- Holds three contacts and a signal insert on a battery unit's cover, and floats while the next unit plugs in from above. 50 A, up to 806 V.
- Datum: cover's top, midway between the power contacts; y to the rear.
- Contacts, 8.5 mm across and 35 long with 10 mm tails: power at x ±18.5, mouths 9 up; earth at y 14, mouth 12 up.
- Plug tubes, up to 15.1 mm outside and from 11.4 inside, surround each contact to 5 below the datum.
- Signal insert, 16 × 11.5 mm, at y −2.5, snaps through 4 mm.
- Rubber bushes, 9.5 mm across, at x ±35.5. Float: 1.5 mm each way.
- Cover opening: 60 × 21.6 mm, with a lobe 21.6 wide round the earth contact. Room above: 89 × 44 mm, centred at y 3.
- M5 lugs, up to 13 mm wide, go on the power tails from below.
- No contact within a 12 mm finger's reach.
- 80,000 a year.

At 806 V the body has to insulate, resist fire and hold its contacts firmly. I mould it in PBT-GF30 V0 over the three contacts, whose grooved tails lock into the plastic.

Each contact lies 8 mm down inside a tower, behind a hole 7.4 mm wide at the mouth, which a 12 mm finger can't enter. The towers are 11.3 mm across at the foot, and stand in wells 15.6 mm wide that take the plug's tubes. The earth tower rises to 20 mm and the power towers to 17, in step with their contacts, so like pins meet earth 3 mm earlier.

The flange is 4 mm thick, as the signal insert's barbs need, with two 9.5 mm holes for the bushes. Below, each power tail stands between two cheeks, 13.4 mm apart at the lug. They stop a 13 mm lug from turning and wall it off from the earth lug. Inside corners at the towers' feet have R0.5.

CAD program (build123d, mm):

```python
"""Socket body. Upper connector, moulded over its three contacts."""

from math import radians, tan
from build123d import *

DRAFT = 0.5
ROOT_R = 0.5
CONN_L, CONN_W, CONN_T, CONN_SCREW_X = 86, 26, 4, 35.5
SOCKET_W, SOCKET_R = 33, 9  # the upper connector's flange reaches further to the rear
CONTACTS = {"series": (-18.5, 0), "return": (18.5, 0), "earth": (0, 14)}
TOWER_H = {"series": 17, "return": 17, "earth": 20}  # earth makes first, and the interlock in the signal insert last
TOWER_D, TOWER_LIP, WELL_D, WELL_DEPTH = 11.3, 8, 15.6, 10  # the lip keeps a fingertip 6 from the contact
SLEEVE_D, SHROUD_D, SHROUD_BORE, SHROUD_H, SHROUD_REACH = 13.4, 17.8, 13.6, 12, 10  # a power contact's shroud takes a lug's palm up to 13 wide
TAIL_D = 10
TAIL_PROUD = 1
TAIL_GROOVE = (11, 13)
PIN_D = 6
CONTACT_D = 8.5
CONTACT_L = 35
CONTACT_NOSE = 19.5
SIGNAL_Y = -2.5
SIGNAL_L = 16
SIGNAL_W = 11.5
BUSH_D = 9.5


def turned(*profile):
    """A profile of (diameter, z), revolved about z."""
    with BuildPart() as solid:
        with BuildSketch(Plane.XZ):
            Polygon(*[(d / 2, z) for d, z in profile], align=None)
        revolve(axis=Axis.Z)
    return solid.part


def drafted(d, start, end, draft=DRAFT):
    """A round boss or core, d across at start, that narrows toward end."""
    return turned((0, start), (d, start), (d - 2 * abs(end - start) * tan(radians(draft)), end), (0, end))


def roots(part, *levels):
    """The inside corners of a moulding that lie at these heights."""
    return [edge for z in levels for edge in part.edges().filter_by(Plane.XY).filter_by_position(Axis.Z, z - 0.01, z + 0.01) if edge.is_interior]


def connector_flange(width=CONN_W, corner=6):
    with BuildSketch() as flange:
        with Locations((0, -CONN_W / 2)):
            RectangleRounded(CONN_L, width, corner, align=(Align.CENTER, Align.MIN))
        with Locations((0, CONTACTS["earth"][1] / 2)):
            SlotCenterToCenter(CONTACTS["earth"][1], WELL_D + 3.4, rotation=90)
    return flange.sketch


def contact_tail(end, way):
    """Profile of a contact's knurled tail, which ends at z = end; the body is moulded into its groove."""
    near, far = [end - way * at for at in TAIL_GROOVE]
    return [(TAIL_D, far), (CONTACT_D, far), (CONTACT_D, near), (TAIL_D, near), (TAIL_D, end), (0, end)]


def socket_blank():
    return turned((0, 0), (CONTACT_D, 0), (CONTACT_D, -CONTACT_NOSE), (TAIL_D, -CONTACT_NOSE), *contact_tail(-CONTACT_L, -1))


def contact_sleeve(x, root, tail):
    """Round the tail of the contact at x. A power contact's stands in a shroud that opens toward its own end of the connector: the two cheeks keep its lug
    from turning, and wall it off from the earth lugs and the signal wires"""
    way = 1 if tail > root else -1
    end, top = tail - way * TAIL_PROUD, tail + way * SHROUD_H
    if not x:
        return drafted(SLEEVE_D, root, end, 2 * DRAFT)
    with BuildPart() as sleeve:
        for z, toward, d, reach, draft, mode in ((root, way, SHROUD_D, SHROUD_REACH, 2 * DRAFT, Mode.ADD), (top, -way, SHROUD_BORE, 2 * SHROUD_REACH, DRAFT, Mode.SUBTRACT)):
            with BuildSketch(Plane((0, 0, z), (x, 0, 0), (0, 0, toward))):
                Circle(d / 2)
                Rectangle(reach, d, align=(Align.MIN, Align.CENTER))
            extrude(amount=abs(top - root), taper=draft, mode=mode)
        add(drafted((SHROUD_D + SHROUD_BORE) / 2, root, end, 2 * DRAFT))
    return sleeve.part


well_floor = CONN_T - WELL_DEPTH
with BuildPart() as body:
    extrude(connector_flange(SOCKET_W, SOCKET_R), amount=CONN_T, taper=2 * DRAFT)
    for name, at in CONTACTS.items():
        top, seat = TOWER_H[name], TOWER_H[name] - TOWER_LIP
        with Locations(at):
            add(drafted(WELL_D + 3, 0, well_floor - 2))
            add(contact_sleeve(at[0], 0, seat - CONTACT_L))
            add(drafted(WELL_D, CONN_T, well_floor), mode=Mode.SUBTRACT)
            add(turned((0, well_floor), (TOWER_D, well_floor), (TOWER_D - 0.4, top - 1.2), (TOWER_D - 2.4, top), (0, top)))
            add(turned((0, top), (PIN_D + 1.4, top), (PIN_D + 0.6, seat), (0, seat)), mode=Mode.SUBTRACT)
        with Locations((*at, seat)):
            add(socket_blank(), mode=Mode.SUBTRACT)
    fillet(roots(body.part, well_floor), ROOT_R)
    with BuildSketch():
        with Locations((0, SIGNAL_Y)):
            Rectangle(SIGNAL_L + 0.1, SIGNAL_W + 0.1)
        with GridLocations(2 * CONN_SCREW_X, 0, 2, 1):
            Circle(BUSH_D / 2)
    extrude(amount=CONN_T, taper=DRAFT, mode=Mode.SUBTRACT)

result = body.part
```
